In the gearbox of a small walking toy, one rotating part takes the motion from the motor's worm and passes it on to a slower gear. Axial positions count from the worm's axis, positive to the left.

- Worm: acetal, single start, right hand, module 0.5, pitch diameter 5 mm. Its axis crosses 8.58 mm below this part's axis. It runs at up to 10,000 rpm.
- Speed wanted here: about 420 rpm.
- Driven gear: acetal, 30 teeth, module 0.5, profile shift -0.3, face from 3.9 to 6.0 mm, 10 mm from this part's axis. It must turn at a third of this part's speed.
- The part turns on a fixed steel pin of 2 mm, between thrust faces at -4.2 and +6.5 mm.
- The housing leaves a radius of 6.9 mm.
- Torque: a clutch behind the driven gear slips at 35 mN m, so at most 12 mN m arrive here.
- Greased once, for life; 100,000 a year.

From 10,000 to about 420 rpm a single-start worm needs 24 teeth, and a third of that speed on 30 teeth needs a pinion of 10. I mould both in one piece, so no joint has to carry the torque. PA6 is chosen because both mates are acetal, and unlike plastics wear less on each other.

The 24 teeth are straight, so the mould opens along the axis. The worm's thread crosses them at 5.7 degrees, so they are 0.2 mm thinner than standard. They are 2.6 mm wide, centred on the worm.

Ten teeth would be badly undercut. A profile shift of +0.3 thickens their roots, and with the mate's -0.3 the distance stays 10 mm. At 12 mN m a tooth carries 4.8 N, about 15 MPa at its root.

The pinion runs out to 6.3 mm and a 6.4 mm hub to -4 mm on the other side. That leaves 0.4 mm of end play, and a long bearing on the pin. The bore is 2.15 mm.

The part in CadQuery (millimetres):

```python
"""Worm wheel. Worm wheel and pinion in one; it turns on a pin. Its axis is x."""

import math
import cadquery as cq

DRAFT = 1.0
MODULE, WHEEL_TEETH, PINION_TEETH, GEAR_TEETH, SHIFT, BACKLASH = 0.5, 24, 10, 30, 0.3, 0.1
WORM_PITCH_D = 5
MOTOR_Z = 37.7
CRANK = (22, 39.5)
WHEEL_Z = MOTOR_Z + (WORM_PITCH_D + MODULE * WHEEL_TEETH) / 2 + 0.08
WHEEL = (CRANK[0] + math.sqrt((MODULE * (PINION_TEETH + GEAR_TEETH) / 2) ** 2 - (WHEEL_Z - CRANK[1]) ** 2), WHEEL_Z)
WHEEL_PIN = (2, 16)
WHEEL_HUB = {1: 6.3, -1: 4}
WHEEL_HUB_D = 6.4


def side_plane(x):
    """The plane across the body at x, in which a sketch has y and z as its coordinates."""
    return cq.Workplane("YZ", origin=(x, 0, 0))


def gear_face(plane, teeth, shift, thin, toward):
    """An involute gear of 20 degrees, its teeth thinned by thin, with a tooth at the angle toward."""
    pitch, angle = MODULE * teeth / 2, math.radians(20)
    base, tip, root = pitch * math.cos(angle), pitch + MODULE * (0.95 + shift), pitch - MODULE * (1.25 - shift)
    half = (MODULE * (math.pi / 2 + 2 * shift * math.tan(angle)) - thin) / 2 / pitch + math.tan(angle) - angle
    start = max(base, root)

    def point(radius, tooth, side):
        pressure = math.acos(min(base / radius, 1))
        turn = math.radians(toward) + 2 * math.pi * tooth / teeth + side * (half - math.tan(pressure) + pressure)
        return (radius * math.cos(turn), radius * math.sin(turn))

    middle = (start + tip) / 2
    gear = plane.moveTo(*point(start, 0, -1))
    for k in range(teeth):
        if k > 0:
            gear = gear.lineTo(*point(start, k, -1))
        gear = (
            gear.threePointArc(point(middle, k, -1), point(tip, k, -1))
            .lineTo(*point(tip, k, 1))
            .threePointArc(point(middle, k, 1), point(start, k, 1))
        )
        if root < base:
            gear = gear.lineTo(*point(root, k, 1)).lineTo(*point(root, k + 1, -1))
    return gear.close()


MESH = math.degrees(math.atan2(WHEEL[1] - CRANK[1], WHEEL[0] - CRANK[0]))

pinion = gear_face(side_plane(1.3), PINION_TEETH, SHIFT, BACKLASH / 2, MESH + 180).extrude(WHEEL_HUB[1] - 1.3)
hub = side_plane(-WHEEL_HUB[-1]).circle(WHEEL_HUB_D / 2).extrude(WHEEL_HUB[-1] - 1.3, taper=-DRAFT)
bore = side_plane(-WHEEL_HUB[-1]).circle((WHEEL_PIN[0] + 0.15) / 2).extrude(sum(WHEEL_HUB.values()))

wheel = (
    gear_face(side_plane(0), WHEEL_TEETH, 0, 2 * BACKLASH, -90)
    .extrude(1.3, both=True)
    .union(pinion)
    .union(hub)
    .cut(bore)
)

result = wheel
```
